- Shuts the middle of a gripper's jaw slot, so that chips and other solids of 1 mm and more don't reach the wedge behind it (IP40).
- Datum: middle of the housing's jaw face; y along the jaw travel, depth counted inward.
- Slot to be covered: 14 mm wide, running along y. The flat face round it is 31 mm wide and may be recessed and tapped to suit. The slot's aluminium lips are 7.5 mm thick.
- Jaws: their finger pads begin at y = ±17 when shut. Behind the pads the jaws pass at a depth of 2.5 mm; their inner ends move between y = ±2 and ±12, with a notch 2 mm deep in the middle.
- Wedge: comes down to a depth of 2.6 mm.
- Fingers sweep across 0.5 mm outside the face, so nothing may stand proud.
- No load but knocks. 1,500 a year.

The jaws pass 2.5 mm behind the face and nothing may stand proud of it, so this is a flat plate 2 mm thick, set flush into the housing. That leaves 0.5 mm to the jaws, which stops the 1 mm wire of IP40 but not fine dust. Stainless 304 takes knocks and needs no coating; the outline is laser cut, then countersunk and tumbled.

It is 32 mm long: 1 mm short of each finger pad when shut, and still 4 mm over the jaws' inner ends when open, or 2 mm at their notch, so the slot never gapes. The 29 mm width rests on both lips and stays inside the 31 mm face. The corners have a 3 mm radius, which an end mill can match in the recess.

Two M2.5 countersunk screws sit at x = ±10.5 on the centre line. There the lips lie between the jaws' inner ends and carry no jaw load.

The part in FreeCAD (millimetres):

```python
"""Cover plate. Shuts the slot over the wedge; origin on its outer face."""

import FreeCAD as App
import Part
from FreeCAD import Vector


def pair(u, v):
    return [(-u, v), (u, v)]


PLATE_W = 29
PLATE_L = 32
PLATE_T = 2
PLATE_R = 3
PLATE_SCREW_X, PLATE_HOLE = 10.5, 2.9                   # between the jaws' inner ends, where the lips carry nothing
PLATE_SCREW_HEAD_D = 5.6                                # ISO 10642
PLATE_SCREWS = pair(PLATE_SCREW_X, 0)


def bore(x, y, d, depth, lead):
    """A hole up from the outer face: diameter, depth, 45 degree chamfer at the mouth."""
    mouth = Part.makeCone(d / 2 + lead, d / 2, lead, Vector(x, y, 0))
    shank = Part.makeCylinder(d / 2, depth - lead, Vector(x, y, lead))
    return mouth.fuse(shank)


plate = Part.makeBox(PLATE_W, PLATE_L, PLATE_T, Vector(-PLATE_W / 2, -PLATE_L / 2, 0))
corners = [e for e in plate.Edges if e.BoundBox.ZLength > PLATE_T / 2]
plate = plate.makeFillet(PLATE_R, corners)

for x, y in PLATE_SCREWS:
    plate = plate.cut(bore(x, y, PLATE_HOLE, PLATE_T, (PLATE_SCREW_HEAD_D - PLATE_HOLE) / 2))

result = plate.removeSplitter()
Part.show(result)
```
